Driven through a slipping clutch, this wheel carries a toy on floors and walls. Measured along the axle from the tyre's inner side, the clutch has a disc and arms up to 12.8 mm across, which end at 1.95 mm, and an acetal hub 3.8 mm in diameter, chamfered by 0.2 mm at its end, that runs on to 3.6 mm, where a flat turning eccentric closes the space. Four sprung pawls on the arms, at 5.5 mm radius and 20° to either side of one diameter, press outward with tips 0.6 mm wide that reach 2.75 mm when free. They should hold the wheel up to 22 mN m, then click over in both directions. The silicone tyre is 3.6 mm wide, 15 mm inside and 18 mm outside, with a groove 1 mm wide and 0.4 mm deep in its middle. A child's hand can load the wheel with 50 N; 400,000 are made a year.

The clutch has to fit inside the wheel, so the wheel is a dish, open toward the clutch, with a 1 mm web at its outer side. It is an ABS injection moulding, parted on the ridge of the rim.

The web's inner face lies at 2.6 mm, so the pawls are sprung back by 0.15 mm and push the flat outer face against the eccentric. On the web stand 18 radial teeth, 0.3 mm high. Their 20° pitch lets all four pawls rest between teeth together, and their equal slopes make them click alike both ways.

The hub is 1.5 mm long and turns on the clutch with 0.15 mm of play. Its lead-in and the chamfer of the clutch's hub take 0.2 mm each, which leaves 1.1 mm to bear: 50 N on 3.8 × 1.1 mm is 12 MPa on average. The tread's middle lies 1 mm inboard of the hub's, which loads one edge more; that is to be tested. The rim measures 15.4 mm, which stretches the tyre by 2.7 %, and its ridge fills the groove so that the tyre can't walk off.

CAD program (CadQuery, mm):

```python
"""Wheel. Open toward the gearbox, with a ring of teeth on its web; its hub lies between the clutch's disc and the eccentrics."""

import cadquery as cq

WALL = 1.0
RUN = 0.15  # play of a running bore
WHEEL_R, TYRE_T, TYRE_W = 9, 1.5, 3.6
TYRE_STRETCH = 0.2  # on its rim the tyre stands 0.15 prouder than moulded, and the suction presses it back
RIDGE_W, RIDGE_H = 1, 0.4  # keeps the tyre on the rim
BEARING_END = 5.6
AXLE_FLOAT = 0.15
WHEEL_FROM = BEARING_END  # from the middle of the gearbox
CLUTCH_FROM = BEARING_END + AXLE_FLOAT
CLUTCH_HUB_R = 1.9
CLUTCH_ZS = (1, 1.8)
DOGS, DOG_W, DOG_H, DOG_FROM = 18, 1, 0.3, 4.2


def tyre_ridge(r):
    """The section of the ridge round a rim of that radius, and of its groove in the tyre."""
    return [(r + up, TYRE_W / 2 + way * RIDGE_W / 2) for up, way in ((0, -1), (RIDGE_H, -0.7), (RIDGE_H, 0.7), (0, 1))]


rim, wide, web, hub = WHEEL_R - TYRE_T + TYRE_STRETCH, TYRE_W, TYRE_W - WALL, CLUTCH_HUB_R + RUN / 2 + WALL
near = CLUTCH_FROM + CLUTCH_ZS[1] + RUN - WHEEL_FROM
bore, lead = CLUTCH_HUB_R + RUN / 2, 0.2  # the bore's mouth, at near, has a lead-in

dog = (
    cq.Workplane("YZ")
    .workplane(offset=DOG_FROM)
    .polyline([(-DOG_W / 2, web), (-0.05, web - DOG_H), (0.05, web - DOG_H), (DOG_W / 2, web)])
    .close()
    .extrude(rim - WALL / 2 - DOG_FROM)
    .val()
)
dogs = cq.Workplane("XY").polarArray(0, 180 / DOGS, 360, DOGS).eachpoint(lambda loc: dog.moved(loc))

wheel = (
    cq.Workplane("XZ")
    .polyline(
        [
            (bore + lead, near),
            (hub, near),
            (hub, web),
            (rim - WALL, web),
            (rim - WALL + 0.05, 0),
            (rim, 0),
            *tyre_ridge(rim),
            (rim, wide - 0.3),
            (rim - 0.2, wide),
            (bore, wide),
            (bore, near + lead),
        ]
    )
    .close()
    .revolve(360, (0, 0, 0), (0, 1, 0))
    .union(dogs)
)

result = wheel
```
